- Sliding rail that shifts a gearbox between forward and reverse.
- Datum: the case's left outer face, x to the right; the right outer face is at x 268.
- Guides: bores of 16.1 mm in both walls. A 16 mm lip seal fills the outer 4 mm of each; neither lip may ever lose the rail.
- Inside, a shift fork is fixed on it at x 166 to 176.
- Outside on the left, a flat link with a 9 mm hole lies against the rail's end at x -56.
- Travel: 34 mm to the right from this position.
- An electric actuator pushes the link with up to 600 N, 85 mm off the rail's axis. It holds both end positions by itself.
- Oil inside, mud and rain outside. 300 a year.

Since the actuator holds the positions, the rail needs no notches and can be a plain bar. It is 16 mm S355, cut and faced in the lathe, with small lead-ins that spare the seal lips, and zinc plated because both ends stand in the weather.

The off-axis push governs the strength: 600 N x 85 mm = 51 N m at the link end. An M8 thread for the link's screw weakens that end, and the stress there is 51,000 / 377 = 135 MPa, well below the 355 MPa yield.

The length follows from the travel. The rail starts at x -56 against the link and ends at x 270. At rest it therefore stands 2 mm out of the right wall, and the seal keeps its full diameter. After 34 mm of travel the left end is still 22 mm outside its seal.

S355 also welds well, so the fork can be fixed without grooves or pins in the bar. It is welded on before the zinc plating, because zinc gives off harmful fumes under the torch and makes the weld porous.

The model, in build123d:

```python
"""Shuttle rail. Its right end (x 270) lies on z = 0 and z runs to the left, so the M8 thread is in the end at z = 326 (x -56).

SHUTTLE_RAIL_X counts from the middle of the case, which is x 134.
"""

import math
from build123d import *

def polar(centre, radius, angle):
    return centre[0] + radius * math.cos(math.radians(angle)), centre[1] + radius * math.sin(math.radians(angle))


ORIGIN = (0, 0)
LEAD_IN = 0.5
PITCH = {4: 0.7, 6: 1, 8: 1.25, 10: 1.5, 12: 1.75, 16: 2, 18: 1.5}
TAP_DRILL = {4: 3.3, 6: 5, 8: 6.8, 10: 8.5, 12: 10.2, 16: 14, 18: 16.5}
SEAT_35 = 35.01
SEAT_40 = 40.01
SMALL_SPLINE, LARGE_SPLINE = (1.25, 24), (1.5, 24)  # involute: module, teeth
SMALL_TIP = 32.5
LARGE_TIP = 39
RELIEF_FLAT, RELIEF_R = 4.2, 10  # for splines that end against a bearing seat; this rail has none
SPLINE_PLAY = 0.12
END_THREAD = 26
SHIFT_RAIL_D = 16
SHUTTLE_RAIL_X = (-190, 136)
DIMPLE_D = 5
DIMPLE_PILOT = 3


def corners(outside, inside=()):
    """The half section (radius, z) of a stepped round piece, with a lead-in on every outer corner."""
    def stairs(steps):
        return [(d / 2, z) for (d, end), start in zip(steps, [0, *[z for _, z in steps]]) for z in (start, end)]
    length = outside[-1][1]
    floor = inside[-1][1] if inside else 0
    sharp = stairs(outside) + ([(0, length), (0, floor)] if floor < length else []) + stairs(inside)[::-1]
    points = []
    for a, b, c in zip(sharp[-1:] + sharp, sharp, sharp[1:] + sharp[:1]):
        before, after = Vector(b) - Vector(a), Vector(c) - Vector(b)
        if b[0] and before.cross(after).Z > 0 and min(before.length, after.length) > 2 * LEAD_IN:
            points += [(p.X, p.Y) for p in (Vector(b) - before.normalized() * LEAD_IN, Vector(b) + after.normalized() * LEAD_IN)]
        else:
            points.append(b)
    return points


def half_section(points):
    with BuildSketch(Plane.XZ) as section:
        Polygon(*points, align=None)
    return section.sketch


def turned(steps):
    with BuildPart() as blank:
        revolve(half_section(corners(*steps)), Axis.Z)
    return blank.part


class Outline(BaseSketchObject):
    """A polygon whose corners are (x, y) or (x, y, radius)."""

    def __init__(self, points, mode=Mode.ADD):
        if sum(a[0] * b[1] - a[1] * b[0] for a, b in zip(points, points[1:] + points[:1])) < 0:
            points = points[::-1]
        with BuildSketch() as outline:
            Polygon(*[p[:2] for p in points], align=None)
            for x, y, radius in (p for p in points if len(p) == 3):
                fillet(outline.vertices().sort_by_distance((x, y, 0))[0], radius)
        super().__init__(outline.sketch, mode=mode)


def flank(module, teeth, backlash, low, high, count):
    """(radius, half the tooth's angle) up a 20 degree involute flank."""
    pitch_r, pressure = module * teeth / 2, math.radians(20)
    base_r = pitch_r * math.cos(pressure)
    start = max(low, base_r)
    radii = [low] * (low < base_r) + [start + (high - start) * k / (count - 1) for k in range(count)]
    rolls = [math.acos(min(1, base_r / r)) for r in radii]
    return [(r, math.degrees((math.pi * module / 2 - backlash) / 2 / pitch_r + math.tan(pressure) - pressure - math.tan(a) + a)) for r, a in zip(radii, rolls)]


class ToothGaps(BaseSketchObject):
    """What the hob takes from a blank; a tooth stands on +x."""

    def __init__(self, module, teeth, backlash, mode=Mode.ADD):
        side = flank(module, teeth, backlash, module * (teeth / 2 - 1.25), module * (teeth / 2 + 1.03), 3)
        with BuildSketch() as gap:
            with BuildLine():
                flanks = [polar(ORIGIN, r, a) for r, a in side], [polar(ORIGIN, r, 360 / teeth - a) for r, a in side]
                for points in flanks:
                    ThreePointArc(*points[-3:])
                    if len(points) > 3:
                        Line(*points[:2])
                Line(flanks[0][0], flanks[1][0])
                Polyline(flanks[0][-1], polar(ORIGIN, side[-1][0] + module, 180 / teeth), flanks[1][-1])
            make_face()
        super().__init__(Sketch([gap.face().rotate(Axis.Z, 360 * k / teeth) for k in range(teeth)]), mode=mode)


class TappedHole(BasePartObject):
    """A blind tapped hole along -z, with the rest of its drilled hole and the drill's point."""

    def __init__(self, size, depth, mode=Mode.SUBTRACT):
        core, floor = TAP_DRILL[size] / 2, depth + 3 * PITCH[size]
        with BuildPart() as hole:
            revolve(half_section([(0, 0), (0, -floor - 0.6 * core), (core, -floor), (core, -depth), (size / 2, -depth), (size / 2, 0)]), Axis.Z)
        super().__init__(hole.part, mode=mode)


def ring(outside, inside, length):
    with BuildPart() as piece:
        with BuildSketch():
            Circle(outside / 2)
            Circle(inside / 2, mode=Mode.SUBTRACT)
        extrude(amount=length)
    return piece.part


def splined_lengths(steps):
    """(module, teeth, from, to) of each splined step of a shaft."""
    kinds = {SMALL_TIP: SMALL_SPLINE, LARGE_TIP: LARGE_SPLINE}
    return [(*kinds[d], start, end) for (d, end), start in zip(steps[0], [0, *[z for _, z in steps[0]]]) if d in kinds]


def reliefs(steps):
    """(floor radius, z at the teeth, way from them) wherever splines end against a bearing seat."""
    seats = [z for (d, end), start in zip(steps[0], [0, *[z for _, z in steps[0]]]) if d in (SEAT_35, SEAT_40) for z in (start, end)]
    return [(module * (teeth / 2 - 1.35), z, way) for module, teeth, *ends in splined_lengths(steps) for z, way in zip(ends, (-1, 1)) if z in seats]


def shaft(steps, start_thread=0, end_thread=0, grooves=()):
    """A turned piece with its reliefs, grooves, splines and end threads; this rail has only the thread in its far end."""
    with BuildPart() as piece:
        add(turned(steps))
        for floor, z, way in reliefs(steps):
            far = z + way * (RELIEF_FLAT + RELIEF_R)
            with BuildSketch(Plane.XZ):
                Outline([(floor, z), (floor, far, RELIEF_R), (2 * floor, far), (2 * floor, z)])
            revolve(axis=Axis.Z, mode=Mode.SUBTRACT)
        for z, diameter, width in grooves:
            with Locations((0, 0, z)):
                add(ring(2 * diameter, diameter, width), mode=Mode.SUBTRACT)
        for module, teeth, start, end in splined_lengths(steps):
            with BuildSketch(Plane.XY.offset(start)):
                ToothGaps(module, teeth, SPLINE_PLAY)
            extrude(amount=end - start, mode=Mode.SUBTRACT)
        for size, face in ((start_thread, Plane.YX), (end_thread, Plane.XY.offset(steps[0][-1][1]))):
            if size:
                with Locations(face):
                    TappedHole(size, END_THREAD)
    return piece.part


def rail_steps(ends):
    return [(SHIFT_RAIL_D, ends[1] - ends[0])], []


ends = SHUTTLE_RAIL_X
dimples = ()

with BuildPart() as rail:
    add(shaft(rail_steps(ends), end_thread=8))
    for z in dimples:
        with Locations(Plane((SHIFT_RAIL_D / 2, 0, z), z_dir=(1, 0, 0))):
            CounterSinkHole(DIMPLE_PILOT / 2, DIMPLE_D / 2, DIMPLE_PILOT, 90)

result = rail.part
```
